- A folded drone arm must stay where it is put. Disc springs on the hinge pin supply the force, and this part passes it to the arm's tongue while guiding the pin.
- Datum: outer face of the tongue's bronze bush, 12 in diameter; heights along the pin, away from the tongue, in mm.
- Pin: 5.96 diameter, upright. Its head, or on two of the four arms its nut's washer, stops the springs at 18.0.
- Fixed cheek round the pin: from 0.4 to 12.2, with a 9.0 bore.
- Springs: six in three nested pairs, 12.5 outside, 6.2 inside. They give 1,350 N when held at 4.4 high. The pin's head is 10 across and the washer 12, so the end of the stack that bears on its rim faces this part.
- None of the spring force may go into the cheek.
- The bush turns 117° under the part at each folding, by hand.
- Rain and spray, no regular greasing.
- 960 a year.

Springs 4.4 high that end at 18.0 mm leave 13.6 mm for this part. I divide it into a 12.6 mm barrel and a 1 mm flange. The flange's underside then stands at 12.6, about 0.4 above the cheek, so the force has no way but through the barrel to the bush. That gap also allows for wear.

The flange is 13 mm across and reaches under the whole 12.5 mm spring, whose rim bears 1.77 mm outside the barrel. Taken as a strip 28.1 mm long, the barrel's girth, the 1 mm flange is bent with 1,350 × 1.77 / (28.1 × 1² / 6) = 510 MPa. The barrel is 8.96 mm, to slide in the 9.0 bore, and its own bore is reamed to 6.03 for the pin.

The end face, 8.4 mm across within its chamfer, has about 26 mm². At 1,350 N it bears with 51 MPa on the bronze. Stainless 303 resists the spray and turns easily, but it yields at about 240 MPa: the flange would bend down toward the cheek, and the springs would lose force. I therefore make the part of stainless 17-4PH in condition H1025, which yields at about 1,000 MPa, nearly twice the flange's stress, resists the spray too and can be turned with carbide tools. The bar is bought in that condition, so no heat treatment follows that could move the bore or the barrel. Barrel and bore are made in one chucking, so they run true to each other; the part is then parted off and faced on its flange.

The part in FreeCAD (millimetres):

```python
"""Friction thimble, turned from stainless 17-4PH H1025: the springs bend its flange with 510 MPa."""

import FreeCAD as App
import Part
from FreeCAD import Vector

BUSH_BORE = 6.03
THIMBLE_D = 8.96
THIMBLE_LENGTH = 12.6
THIMBLE_FLANGE = 1
THIMBLE_FLANGE_D = 13


def turned(profile):
    """Revolves points (radius, place along the z axis) into a solid."""
    points = [Vector(r, 0, along) for r, along in profile]
    half = Part.Face(Part.makePolygon(points + points[:1]))
    return half.revolve(Vector(0, 0, 0), Vector(0, 0, 1), 360)


THIMBLE_PROFILE = [(THIMBLE_D / 2 - 0.3, 0), (THIMBLE_D / 2, 0.3), (THIMBLE_D / 2, THIMBLE_LENGTH), (THIMBLE_FLANGE_D / 2, THIMBLE_LENGTH), (THIMBLE_FLANGE_D / 2, THIMBLE_LENGTH + THIMBLE_FLANGE)]


def make_friction_thimble():
    """Slides in one cheek of the clevis, where it carries the pin; z = 0 bears on the bush's flange."""
    return turned([(BUSH_BORE / 2, 0), *THIMBLE_PROFILE, (BUSH_BORE / 2, THIMBLE_LENGTH + THIMBLE_FLANGE)])


result = make_friction_thimble()
Part.show(result)
```
